Inside a small humanoid's head, a servo with its horn facing down turns the head by 70 degrees each way with up to 6.4 N m; the part wanted here joins the servo's case to the head shell. With the horn's face as datum, the case is 33.5 mm wide, starts 2.6 mm up and is 44 mm high, reaches 13.75 mm ahead of the axis and 44.75 mm behind it, has M2.5 threads in both sides (4 and 36 mm behind the axis, 12.6 and 36.6 mm up), and carries a 10 mm stub that stands 2.1 mm proud of its top, with plug sockets 27 mm behind the axis and 7 mm to each side, of which only the one on the robot's right is used. The shell offers four M3 threads facing down at 51.1 mm height, 30 mm to each side and 2 and 38 mm behind the axis; the neck's bracket turns just under the horn, and three robots are built a year.

The servo has to go in from below and the shell comes down from above, so the part is an upside-down U with a flange on top. It is sintered in PA12.

The cheeks are 4 and 3.5 mm thick and take all eight side screws, with a steel strap of 7 × 32 × 2 mm under the heads of each two, so that these don't sink into the nylon. The thinner one leaves 0.5 mm beside the case for two shims, and a small bevel at the lower rim guides the case in. The cheeks start 7 mm above the horn's face, clear of the neck's bracket.

The flange is 72 mm wide and 3 mm thick. Its four screws lie 35 mm from the centre of their pattern, so stall torque puts only 6,400 / (4 × 35) = 46 N on each. In the roof a 16 mm hole, open to the front, clears the stub, and an 18 × 11 mm opening lets a plug through.

The part in OpenSCAD (millimetres):

```openscad
// Head cradle. The horn's face lies at z = 34; x points to the robot's left, y to the back.

$fn = 96;

eps = 0.01;
FAR = 400;
CLEAR_2_5 = 2.9;
CLEAR_3 = 3.4;
SEAT = 4;  // wall under the head of each screw in a drive or servo
SEAM = 0.5;
PLUG_SUNK = 3.5;
DATA_PLUG = [12, 5];
DATA_PLUG_PITCH = 14;
SERVO_WIDTH = 33.5;
SERVO_LENGTH = 58.5;
SERVO_DEPTH = 44;
SERVO_NOSE = 13.75;
HORN_PROUD = 2.6;
SERVO_SPAN = SERVO_DEPTH + 2 * HORN_PROUD;
SHIM = 0.5;  // fills a printed slot beside a servo; picked from 0.2 to 0.8
SERVO_TAIL = SERVO_LENGTH - SERVO_NOSE;
SERVO_ROWS = [-4, -36];
SERVO_GAUGE = 24;
SERVO_PLUG_AT = -27;
CRADLE_HALF = 36;
CRADLE_SCREWS = [for (x = [-30, 30], y = [2, 38]) [x, y]];
FORK_SHEET = 3;
FORK_WEB = 31;
FORK_REACH = FORK_WEB + FORK_SHEET;
PAD_SEAT = 3;
CRADLE_TOP = FORK_REACH + HORN_PROUD + SERVO_DEPTH + SEAT + SEAM;
cheek = SERVO_WIDTH / 2 + SEAT;


module head_servo() {
    translate([0, 0, FORK_REACH]) rotate([180, 0, 0]) children();
}

module servo_back() {
    translate([0, 0, -SERVO_SPAN]) rotate([0, 180, 0]) children();
}

module block(x0, x1, y0, y1, z0, z1, radius = 0) {
    translate([x0, y0, z0])
        linear_extrude(z1 - z0)
            offset(r = radius) offset(delta = -radius)
                square([x1 - x0, y1 - y0]);
}

module slab(size, z0, z1, radius = 0, play = 0) {
    w = size[0] / 2 + play;
    h = size[1] / 2 + play;
    block(-w, w, -h, h, z0, z1, radius);
}

module hole(d, z0, z1) {
    translate([0, 0, z0]) cylinder(d = d, h = z1 - z0);
}

// Clearance hole through a seat.
module screw_hole(d, seat) {
    hole(d, -SEAM, seat + SEAM);
}

// Room for a servo's case, which bears on the -x side; free: the play on the +x side, which shims fill.
module servo_room(play = 0.4, free = 0) {
    block(-SERVO_WIDTH / 2, SERVO_WIDTH / 2 + free,
          -SERVO_TAIL - play, SERVO_NOSE + play,
          -HORN_PROUD - SERVO_DEPTH - play, -HORN_PROUD + play);
}

// Chamfers the mouth of the servo's room.
module lead_in() {
    low = FORK_REACH + 7 - eps;
    high = FORK_REACH + 8;
    wide = SERVO_WIDTH / 2 + 1 + eps;
    narrow = SERVO_WIDTH / 2;
    rotate([90, 0, 0])
        linear_extrude(2 * FAR, center = true)
            polygon([[wide, low], [narrow, high], [-narrow, high], [-wide, low]]);
}

module head_cradle() {
    difference() {
        union() {
            block(-cheek, cheek, -4, 44, FORK_REACH + 7, CRADLE_TOP);
            block(-CRADLE_HALF, CRADLE_HALF, -4, 44, CRADLE_TOP - PAD_SEAT, CRADLE_TOP, radius = 5);
        }
        head_servo() servo_room(free = SHIM);
        lead_in();
        head_servo() servo_back() {
            translate([DATA_PLUG_PITCH / 2, SERVO_PLUG_AT, -HORN_PROUD - PLUG_SUNK])
                slab(DATA_PLUG, 0, 20, radius = 2, play = 3);
            hole(16, -5, 10);
        }
        head_servo()
            for (s = [-1, 1], y = SERVO_ROWS, k = [-1, 1])
                translate([s * SERVO_WIDTH / 2, y, -SERVO_SPAN / 2 + k * SERVO_GAUGE / 2])
                    rotate([0, s * 90, 0])
                        screw_hole(CLEAR_2_5, SEAT);
        for (p = CRADLE_SCREWS)
            translate([p[0], p[1], CRADLE_TOP])
                rotate([0, 180, 0])
                    screw_hole(CLEAR_3, PAD_SEAT);
    }
}

head_cradle();
```
